A fishing reel's spool is braked by pressing on the ends of its shaft while a jig sinks. This part takes the thrust at the closed end.

- The shaft is hardened stainless, with a flat end 3.0 mm across and a 0.15 mm chamfer.
- Thrust: 0 to 51 N, with the shaft turning. The drag must be smooth, at a friction near 0.15.
- The shaft runs in a 3 × 10 × 4 mm ball bearing whose outer ring rests on a floor in an aluminium cover. The shaft's end reaches 0.2 mm below that floor. The bearing is pressed in after this part, and a gear on a stud pressed into the cover then overlaps the bearing by 2.3 mm.
- A round pocket for the part may be bored below the floor, up to 9 mm across and 1.5 mm deep.
- Salt water and grease get in.
- It must be replaceable when worn.
- 3,000 a year.

The shaft must rub on something that neither seizes nor corrodes, and that wears before the shaft does. I choose phenolic laminate, cut from sheet as a plain disc.

It is 0.8 mm thick. With the shaft reaching 0.2 mm into the pocket, the pocket is 1.0 mm deep. At 8.4 mm across, the disc drops loosely into an 8.6 mm bore, which leaves the bearing's outer ring a ledge of 0.7 mm to rest on.

The chamfered shaft end is 2.7 mm across, so the pressure is 51 / 5.7 = 9 MPa, modest for laminate. There is no hole, because the shaft bears right at the centre. Both faces are alike, so a worn disc can be turned over once it is out. As drawn, though, it misses the need to be replaceable: it lies under the bearing and the gear, and with the stud and the bearing pressed in, it comes out only if both are pulled. Both fits must change before it is made, so I ask the cover's designer for a sliding bearing seat, 10.000 to 10.015 mm, and a tapped M2 hole for the gear's stud, and the stud's designer for an M2 thread, a slotted head and thread lock. The stud then unscrews, the gear lifts off, and the bearing and the disc slide out. In use, the gear's overlap keeps the bearing in its seat. The friction of 0.15 is still to be tested with wet and greased discs.

The part in FreeCAD (millimetres):

```python
"""End plate."""

import FreeCAD as App
import Part
from FreeCAD import Vector

PLATE_T = 0.8
END_PLATE_D = 8.4

outer = END_PLATE_D
thickness = PLATE_T

result = Part.makeCylinder(outer / 2, thickness, Vector(0, 0, 0), Vector(0, 0, 1))

Part.show(result)
```
